- Flat foot under the nose of a floor-scrubbing robot. It passes the front castor's load and the bumper's blows into the frame.
- Datum: middle of the drive axle line, x forward, mm; underside 100 above ground.
- Castor below: four M8 screws, 51.5 × 61.5 apart, centred on (396, 0). About 900 N when braking hard.
- Above it stand a cross web, x 354 to 359, and ribs at y ±44.
- Below its front edge hangs a curved steel strip, outer radius 286 about (180, 0), spanning 68° each side.
- The outer shell's inner face has a radius of 286.7 about the same point.
- A brush deck rises past it. The deck reaches 129 round a line from (200, -113) to (200, 113), and moves up to 1.3 forward.
- Two floor sensors in 22 mm panel holes at (425, ±100); one lead with its plug, under 10 mm, through a grommet in a 16 mm hole at (371.5, 160.7).
- Wet floor splash; 1,000 a year.

This plate has to reach round the brush deck to support the curved strip, yet stay stiff at the castor. A crescent does both. It is laser cut from 6.35 mm S235 and powder coated with the frame.

The outer edge follows the strip at 286 mm, so the strip can be welded beneath it. The weld runs along the strip's inner face only, as a bead outside would foul the shell, 0.7 mm away. It stops for 30 mm at each floor sensor, whose 28 mm head comes within 2.6 mm of the strip. The inner edge keeps 140 mm from the deck's centre line. That leaves about 10 mm to the rising deck at its most forward point. The arms narrow to roughly 35 mm at their tips, where they carry only the strip.

The castor's screws lie 31 mm from the middle and the ribs 44 mm, so the load crosses only 13 mm of flat plate before a rib takes it. The castor holes are 9 mm for M8 screws with lock nuts. The sensor holes are 22.3 mm. The lead has a single hole, on the left.

The model, in build123d:

```python
"""Castor foot."""

import math
from build123d import *

SIDES = (-1, 1)
THICK = 6.35
CLEAR = {3: 3.4, 3.5: 4, 4: 4.5, 5: 5.5, 6: 6.6, 8: 9}  # clearance holes by screw
PANEL_HOLE = 22.3
NOSE_X = 180
GUARD_ANGLE = 68
STRIP_LEAD = (40, 75)
PLUG_HOLE = 16
CASTOR_X = 396
CASTOR_HOLES = (51.5, 61.5)
FOOT_CLEAR = 140
BOW_R = 286
BOW_LEAD_R = 250
CLIFF_AT = (425, 100)
BRUSH_X = 200
BRUSH_Y = 113
FAR = 1200
X = Vector(1, 0, 0)


def belt(rings, plane=Plane.XY, grow=0.0):
    """The face inside a belt round the rings, taken anticlockwise; a negative radius is a hollow corner."""
    rings = [(Vector(x, y), r + grow) for x, y, r in rings]
    pairs = list(zip(rings, rings[1:] + rings[:1]))
    turns = [math.atan2((b - a).Y, (b - a).X) - math.acos((ra - rb) / (b - a).length) for (a, ra), (b, rb) in pairs]
    edges = []
    for k, (ring, after) in enumerate(pairs):
        come, go = turns[k - 1], turns[k]
        sweep = (go - come) % math.tau if ring[1] > 0 else -((come - go) % math.tau)
        spots = [c + Vector(math.cos(t), math.sin(t)) * r for (c, r), t in ((ring, come), (ring, come + sweep / 2), (ring, go), (after, go))]
        edges += [Edge.make_three_point_arc(*spots[:3]), Edge.make_line(*spots[2:])]
    return plane * Face(Wire(edges))


def corners(points, radii):
    """The rings that round an anticlockwise polygon's corners."""
    radii = radii if isinstance(radii, (list, tuple)) else [radii] * len(points)
    rings = []
    for k, radius in enumerate(radii):
        here = Vector(points[k])
        back, ahead = (Vector(points[k - 1]) - here).normalized(), (Vector(points[(k + 1) % len(points)]) - here).normalized()
        centre = here + (back + ahead).normalized() * (radius / math.sin(math.acos(back.dot(ahead)) / 2))
        rings.append((centre.X, centre.Y, math.copysign(radius, ahead.cross(back).Z)))
    return rings


def box_rings(x0, x1, y0, y1, radius):
    return corners([(x0, y0), (x1, y0), (x1, y1), (x0, y1)], radius)


def pierce(spots, diameter):
    """Round holes in the sketch being drawn."""
    with Locations(*spots):
        Circle(diameter / 2, mode=Mode.SUBTRACT)


def cut_out(x0, x1, y0, y1, radius):
    """A window in the sketch being drawn."""
    add(belt(box_rings(x0, x1, y0, y1, radius)), mode=Mode.SUBTRACT)


def pairs(x, y):
    """A spot and its twin on the other side."""
    return [(x, side * y) for side in SIDES]


def grid(long, wide, x=0, y=0):
    return [(x + way * long / 2, y + side * wide / 2) for way in SIDES for side in SIDES]


def bow_lead_spot():
    return Vector(NOSE_X, 0) + (X * BOW_LEAD_R).rotate(Axis.Z, STRIP_LEAD[0])


with BuildPart() as foot:
    with BuildSketch():
        with Locations((NOSE_X, 0)):
            Circle(BOW_R)
        cut_out(-FAR, NOSE_X + BOW_R * math.cos(math.radians(GUARD_ANGLE)), -FAR, FAR, 1)
        add(belt([(x, y, FOOT_CLEAR) for x, y in pairs(BRUSH_X, BRUSH_Y)]), mode=Mode.SUBTRACT)
        pierce(grid(*CASTOR_HOLES, CASTOR_X), CLEAR[8])
        pierce(pairs(*CLIFF_AT), PANEL_HOLE)
        pierce([bow_lead_spot()], PLUG_HOLE)
    extrude(amount=THICK)

result = foot.part
```
